A stabilised camera unit of 250 g hangs ahead of a drone's nose on four rubber dampers. Design the bracket that reaches out to them.

Datum: the deck's top at the aircraft's centre; x right, y forward, z up. The deck has M3 holes at (±14, 98) and (±28, 102). The fuselage ends at y = 110. A data socket fills x = ±8 near y = 101, and a power socket ends at y = 92.

The dampers are 11 mm balls at (±35.5, 172) and (±35.5, 202). Each buttons by a 6 mm neck into a wall 2 mm thick, whose underside is at z = -7. The camera unit's floor is at z = 5. Its pan axis is at y = 199; keep 17 mm round it clear, and nothing below z = -10. A bundle of leads rises between x = 3 and 15 near y = 134.

A 3 g landing puts 7.4 N on the pan axis. Outdoor use, 300 a year.

I keep the middle open for the pan motor and carry the dampers on two prongs. Printed in PA12 powder, with layers along the prongs, it needs no mould for its pockets.

Each prong is 17 mm wide, 10 mm high and reaches y = 214. Behind and between the dampers it is hollowed from above to a channel with a 1.2 mm floor, which saves mass and leaves two walls of full height to carry the bending. The damper seats are 13 mm wells with a 2 mm floor and a 6 mm hole.

A crossbar joins the prongs in front of the fuselage, with a thin web and a slot for the leads. Two tongues, 5 mm thick, lie on the deck from y = 93, clear of both sockets, with two screws each.

The tongues are the weak place. At the outer screw, half of 7.4 N acts at 97 mm: 0.36 N m on 102 mm³, or 3.5 MPa at most, far below what PA12 bears.

Rain falls into the crossbar's trough and the two channels behind the dampers, and reaches the damper wells and the two short channels between them through the 2 mm gap under the camera unit. With closed floors each long channel, 12.5 x 40.5 mm and 8.8 mm deep, would hold over 4 ml, and each short one, 13 mm long, 1.4 ml, which adds weight at the nose and can split the thin floor when it freezes. Each well, its hole plugged by the damper's neck, would hold 0.4 ml, and ice there would lock the damper. So the trough and the four channels each have a 5 mm hole through the floor, as a drop can bridge a 3 mm one and hold the water back, and 3 mm slots drain the wells into the short channels. The trough's hole is on the left, clear of the leads.

The part in CadQuery (millimetres):

```python
"""Nose fork. Two prongs that carry the gimbal on its dampers. Its origin is on top of the deck."""

import cadquery as cq

BELLY_Z = 148  # underside of the bottom plate
PLATE_T = 2
HULL_H = 40  # between the plates
FLOOR_Z = BELLY_Z + PLATE_T
DECK_Z = FLOOR_Z + HULL_H
DECK_TOP = DECK_Z + PLATE_T
HULL_X = 37
HULL_FRONT = 110
WALL = 1.2  # floors of the pockets, and the web
NOSE_POST = (28, 102)
M3_CLEAR = 3.4
PRINT_GAP = 0.5
FORK_X, FORK_GAP, FORK_TIP, FORK_BAR, FORK_BOTTOM, FORK_TOP = 44, 27, 214, 122, 185, 195
FORK_WEB, FORK_WAY = 146, (128, 140)  # the web between the prongs, and its slot for the gimbal's leads
FORK_SCREW, FORK_TONGUE, FORK_TONGUE_T = (14, 98), (9, 93), 5
DAMPERS = [(35.5, 172), (35.5, 202)]
DAMPER_D = 11
DAMPER_NECK = 6
DAMPER_WEB = 2
DRAIN_D, DRAIN_SLOT = 5, 3  # holes in the pockets' floors, and slots from the damper wells


def both(*points):
    """Each point on the right and on the left."""
    return [(side * x, y) for x, y in points for side in (1, -1)]


def symmetric(half):
    """A whole outline from its right half."""
    return half + [(-x, y) for x, y in reversed(half)]


def prism(outline, z0, z1, radius):
    body = cq.Workplane("XY", origin=(0, 0, z0)).polyline(outline).close().extrude(z1 - z0)
    return body.edges("|Z").fillet(radius)


def block(x, y, z, radius=0):
    body = cq.Workplane("XY", origin=(x[0], y[0], z[0])).box(x[1] - x[0], y[1] - y[0], z[1] - z[0], centered=False)
    return body.edges("|Z").fillet(radius) if radius else body


def boss(points, d, z0, z1):
    return cq.Workplane("XY", origin=(0, 0, z0)).pushPoints(points).circle(d / 2).extrude(z1 - z0)


NOSE_WAY = (3, 15)

bottom, top, front = FORK_BOTTOM - DECK_TOP, FORK_TOP - DECK_TOP, HULL_FRONT + PRINT_GAP
prong = [(HULL_X, front), (FORK_X, FORK_BAR), (FORK_X, FORK_TIP), (FORK_GAP, FORK_TIP), (FORK_GAP, FORK_BAR)]
fork = (
    prism(symmetric(prong), bottom, top, 4)
    .faces("<Z").edges().chamfer(1)
    .union(block((-FORK_GAP - 1, FORK_GAP + 1), (FORK_BAR - 2, FORK_WEB), (bottom, bottom + WALL)))
    .cut(block((NOSE_WAY[0] - 1, NOSE_WAY[1] + 1), FORK_WAY, (bottom, top), 2))
    .cut(block((-FORK_GAP, FORK_GAP), (front + 2.5, FORK_BAR - 2.5), (bottom + WALL, top), 2))
    .cut(boss([(-sum(NOSE_WAY) / 2, (front + FORK_BAR) / 2)], DRAIN_D, bottom, bottom + WALL))  # drips clear of the leads
)
for side in (1, -1):
    tongue = [FORK_TONGUE, (HULL_X, FORK_TONGUE[1]), (HULL_X, FORK_BAR - 1), (FORK_GAP - 2, FORK_BAR - 1), (FORK_TONGUE[0], front + 2)]
    fork = fork.union(prism([(side * x, y) for x, y in tongue], 0, FORK_TONGUE_T, 2))
    for y in ((FORK_BAR + 1, DAMPERS[0][1] - 8.5), (DAMPERS[0][1] + 8.5, DAMPERS[1][1] - 8.5)):
        fork = fork.cut(block(sorted((side * (FORK_GAP + 2), side * (FORK_X - 2.5))), y, (bottom + WALL, top), 2))
        fork = fork.cut(boss([(side * DAMPERS[0][0], sum(y) / 2)], DRAIN_D, bottom, bottom + WALL))
    # The damper wells drain into the short channel between them
    slot = sorted((side * (DAMPERS[0][0] - DRAIN_SLOT / 2), side * (DAMPERS[0][0] + DRAIN_SLOT / 2)))
    fork = fork.cut(block(slot, (DAMPERS[0][1], DAMPERS[1][1]), (bottom + DAMPER_WEB, top)))
fork = (
    fork.cut(boss(both(NOSE_POST, FORK_SCREW), M3_CLEAR, 0, FORK_TONGUE_T))
    .cut(boss(both(*DAMPERS), DAMPER_D + 2, bottom + DAMPER_WEB, top))
    .cut(boss(both(*DAMPERS), DAMPER_NECK, bottom, top))
)

result = fork
```
